Two of a toy quadcopter's rotors turn clockwise seen from above, and 400,000 propellers a year are needed for them, each lifting about 12 g at 24,500 rpm and up to 27 g at 37,000 rpm for no more than 1.1 mN m. It goes on a plain steel shaft, 0.8 mm in diameter, that ends 6 mm above the motor's top face, where a fixed cap takes up the first 1.5 mm; a foam duct 24.3 mm in radius surrounds it. Users replace broken ones by hand, without tools or glue.

With a plain shaft and no glue, a press fit has to hold it. Polypropylene stands the stretch and bends in a crash, and injection moulding forms the twisted blades with the hub.

The bore is 0.75 ± 0.03 mm, so it is always 0.02 to 0.08 mm tight. It is blind and 3.8 mm deep: its floor stops on the shaft's end, which leaves the hub 0.7 mm above the cap whoever fits it. A small countersink finds the shaft.

The two blades reach 20.5 mm, 3.8 mm short of the duct, so that a bent arm or uneven foam doesn't touch them. Their angle falls from 32° at the root to 14.5° at the tip. At 11.5 mm radius, 2π × 11.5 × tan 23° gives a pitch of about 31 mm. The section has 5 % camber and edges of 0.25 mm, and is about 0.8 mm thick over most of the outer half.

The other two rotors need its mirror image, and a user who mixes them up gets a rotor that pushes down and tips the craft over at take-off. So both blades carry a letter A on their upper face at 8.5 mm radius, 2 mm tall and raised 0.1 mm straight up, as the mould opens. The user matches it to the letter on the broken propeller, or on the one across the craft. The anticlockwise propeller's designer is asked for a B of the same size.

The part in FreeCAD (millimetres):

```python
"""Clockwise propeller. Its blades lie along x, about z = 0, which is 4.7 mm above the motor's top face; MOTOR_Z and PROP_Z are heights in the craft."""

import math
import FreeCAD as App
import Part
from FreeCAD import Vector

PLAY = 0.1
MOTOR_L = 16
MOTOR_Z = 5.5
SHAFT_OUT = 6
MOTOR_TOP_Z = MOTOR_Z + MOTOR_L
PROP_R, PROP_Z = 20.5, 26.2
HUB_D, HUB_UP, HUB_DOWN, HUB_EDGE_R, NECK_D, NECK_DOWN = 3.8, 2.5, 1.4, 0.7, 3.2, 2.5
RECESS_D, RECESS_DEPTH, PIP_D = 2.2, 0.4, 1
PROP_BORE_D = 0.75
BORE_LEAD = 0.3
BLADE = [  # radius, half width, angle, thickness; the outer half is thickened so that the mould fills
    (1, 1.2, 32, 1.1), (3, 1.9, 32, 1), (5.5, 2.6, 30, 0.95), (8.5, 3.1, 26.5, 0.9), (11.5, 3.3, 23, 0.85), (14.5, 3.15, 19.5, 0.85),
    (17, 2.7, 17, 0.8), (18.8, 2.1, 15.5, 0.8), (19.9, 1.35, 15, 0.75), (PROP_R, 0.5, 14.5, 0.5)]
AEROFOIL = [(-1, 0), (-0.65, 0.78), (-0.25, 0.97), (0.3, 1), (0.7, 0.8), (1, 0)]  # place on the chord from the trailing to the leading edge, share of the thickness
BLADE_EDGE, CAMBER = 0.25, 0.05
LETTER_R, LETTER_H = 8.5, 0.1
LETTER = [(-1, -0.9), (1, -0.2), (1, 0.2), (-1, 0.9), (-1, 0.55), (-0.5, 0.375), (-0.5, -0.375), (-1, -0.55)]  # an A about its middle, its top toward the blade's tip
LETTER_EYE = [(-0.15, -0.25), (0.57, 0), (-0.15, 0.25)]


def slope(degrees):
    return math.tan(math.radians(degrees))


def blade_line(r, half, angle, thickness, hand, side):
    """Points of a blade's back (side 1), face (-1) or camber line (0), from the trailing edge up to the leading edge."""
    return [Vector(r, hand * u * half, half * (u * slope(angle) + 2 * CAMBER * (1 - u * u)) + side * (BLADE_EDGE + share * (thickness - BLADE_EDGE)) / 2) for u, share in AEROFOIL]


def spline(points):
    curve = Part.BSplineCurve()
    curve.interpolate(Points=points, Parameters=[float(u) for u, share in AEROFOIL])
    return curve.toShape()


def blade_section(row, hand):
    back, face = blade_line(*row, hand, 1), blade_line(*row, hand, -1)
    return Part.Wire([spline(back), Part.makeLine(back[-1], face[-1]), spline(face), Part.makeLine(face[0], back[0])])


def letter_prism(points):
    corners = [Vector(LETTER_R + x, y, -HUB_UP) for x, y in points]
    return Part.Face(Part.makePolygon(corners + corners[:1])).extrude(Vector(0, 0, 2 * HUB_UP))


hand = -1

blade = Part.makeLoft([blade_section(row, hand) for row in BLADE], True, False, False, 8)

# marks the clockwise propeller; cut from a blade set higher, so that its top follows the blade's back
letter = letter_prism(LETTER).cut(letter_prism(LETTER_EYE))
letter = letter.common(blade.translated(Vector(0, 0, LETTER_H)))

outline = Part.makePolygon([
    Vector(HUB_D / 2 - HUB_EDGE_R, 0, HUB_UP), Vector(0, 0, HUB_UP), Vector(0, 0, -NECK_DOWN), Vector(NECK_D / 2, 0, -NECK_DOWN),
    Vector(NECK_D / 2, 0, -HUB_DOWN - 3 * PLAY), Vector(HUB_D / 2, 0, -HUB_DOWN), Vector(HUB_D / 2, 0, HUB_UP - HUB_EDGE_R)])
inset = HUB_EDGE_R * (1 - math.sqrt(0.5))
rounding = Part.Arc(
    Vector(HUB_D / 2, 0, HUB_UP - HUB_EDGE_R), Vector(HUB_D / 2 - inset, 0, HUB_UP - inset), Vector(HUB_D / 2 - HUB_EDGE_R, 0, HUB_UP)).toShape()
hub = Part.Face(Part.Wire(outline.Edges + [rounding])).revolve(Vector(0, 0, 0), Vector(0, 0, 1), 360)

blades = [shape.rotated(Vector(0, 0, 0), Vector(0, 0, 1), angle) for angle in (0, 180) for shape in (blade, letter)]
propeller = hub.fuse(blades).removeSplitter()

recess_floor = Vector(0, 0, HUB_UP - RECESS_DEPTH)
recess = Part.makeCylinder(RECESS_D / 2, RECESS_DEPTH, recess_floor).cut(Part.makeCylinder(PIP_D / 2, RECESS_DEPTH, recess_floor))
propeller = propeller.cut(recess)

bottom = Vector(0, 0, -NECK_DOWN)
bore = Part.makeCylinder(PROP_BORE_D / 2, MOTOR_TOP_Z + SHAFT_OUT - PROP_Z + NECK_DOWN, bottom)
lead = Part.makeCone(PROP_BORE_D / 2 + BORE_LEAD, PROP_BORE_D / 2, BORE_LEAD, bottom)
propeller = propeller.cut(bore).cut(lead).removeSplitter()

result = propeller
Part.show(result)
```
